A dust hood's brush skirt runs round the inside of its wall. This piece presses the brush base against the wall at one end of the hood, corners included, and lets go when the owner renews the brush.

Take as datum the middle of the base's inner face, at screw height. The face is 14 mm high. It runs flat across the end, then turns through 22 mm radius corners into sides 115 mm apart. Two M5 screws come through wall and base at 22 mm either side of the datum and reach 10.4 mm inward. Each has a locknut, 8 mm across flats and 6.2 high, which must not need a spanner. A neighbouring piece starts 21 mm in from the datum along each side.

Bristle drag is about 6 N on the whole skirt. It works in wood dust. There are two per hood, so 40,000 a year.

The flexible base would spring away from the corners if only its flat part were held. So the strip follows the end wall round both corners and stops 20.5 mm in, half a millimetre short of its neighbour. It is 2.5 mm thick and, like the base, 14 mm high.

At 40,000 a year it is injection moulded, in ABS. Each screw passes a boss 7 mm high with a hexagon pocket, 8.2 mm across flats, that keeps the nut from turning. The pocket's floor is 2.5 mm from the back, so the screw's 10.4 mm reaches right through the 6.2 mm nut.

Pockets, holes and bent ends all face inward. The mould opens along that one direction and needs no slides; its parting follows the curved back. The strip is symmetrical about its middle, so the same piece serves either end of the hood.

The part in FreeCAD (millimetres):

```python
"""End strip. A strip that follows an end wall round both its corners

It lies on its back: the origin is the brief's datum, z points into the hood and the 14 mm height runs along y.
"""

import FreeCAD as App
import Part
from FreeCAD import Vector
from math import cos, radians, sin, tan

WALL = 2.5
DRAFT = 1
HALF_W = 63.5
REAR_X = 74
CORNER_R = 28
END_SCREWS = (-22, 22)
SCREW_HOLE = 5.5
BASE_T, BASE_H = 3.5, 14
STRIP_IN = WALL + BASE_T
SIDE_STRIP_END, STRIP_GAP = 47, 0.5
BOSS_D, BOSS_H, BOSS_POCKET = 12.5, 7, 8.2


def lean(run, angle=DRAFT):
    return run * tan(radians(angle))


def hexagon(x, z, flat_r):
    """A hexagon wire about (x, 0, z), with a corner on +y."""
    r = flat_r / cos(radians(30))
    angles = [radians(90 + 60 * i) for i in range(7)]
    return Part.makePolygon([Vector(x + r * cos(a), r * sin(a), z) for a in angles])


def with_bosses(plate, places):
    """The strip with a hole and a nut pocket at each place."""
    bosses = [Part.makeCone(BOSS_D / 2, BOSS_D / 2 - lean(BOSS_H), BOSS_H, Vector(x, 0, 0)) for x in places]
    strip = plate.fuse(bosses).removeSplitter()
    # the circles where the bosses meet the strip's face
    roots = [e for e in strip.Edges if len(e.Vertexes) == 1 and abs(e.CenterOfMass.z - WALL) < 0.01]
    strip = strip.makeFillet(0.6, roots)
    for x in places:
        hole = Part.makeCylinder(SCREW_HOLE / 2, BOSS_H, Vector(x, 0, 0))
        pocket = Part.makeLoft([
            hexagon(x, WALL, BOSS_POCKET / 2),
            hexagon(x, WALL + BOSS_H, BOSS_POCKET / 2 + lean(BOSS_H)),
        ], True, True)
        strip = strip.cut(hole).cut(pocket)
    return strip


def strip_form(inset):
    """All that lies inside an end strip's back, or inside its face if inset."""
    half = HALF_W - STRIP_IN - inset
    points = [(lean(CORNER_R) - half, inset), (half - lean(CORNER_R), inset), (half, CORNER_R), (-half, CORNER_R)]
    bow = Part.makePolygon([Vector(x, -HALF_W, z) for x, z in points + points[:1]])
    form = Part.Face(bow).extrude(Vector(0, 2 * HALF_W, 0))
    # the two long bottom edges, which run along y
    corners = [e for e in form.Edges if abs(e.CenterOfMass.y) < 0.01 and e.CenterOfMass.z < inset + 0.01]
    return form.makeFillet(CORNER_R - STRIP_IN - inset, corners)


height = REAR_X - STRIP_IN - SIDE_STRIP_END - STRIP_GAP
low, high = BASE_H / 2, BASE_H / 2 - lean(height)
section = Part.makePolygon([
    Vector(-HALF_W, -low, 0),
    Vector(-HALF_W, low, 0),
    Vector(-HALF_W, high, height),
    Vector(-HALF_W, -high, height),
    Vector(-HALF_W, -low, 0),
])
band = Part.Face(section).extrude(Vector(2 * HALF_W, 0, 0))
plate = strip_form(0).cut(strip_form(WALL)).common(band)

result = with_bosses(plate, END_SCREWS)
Part.show(result)
```
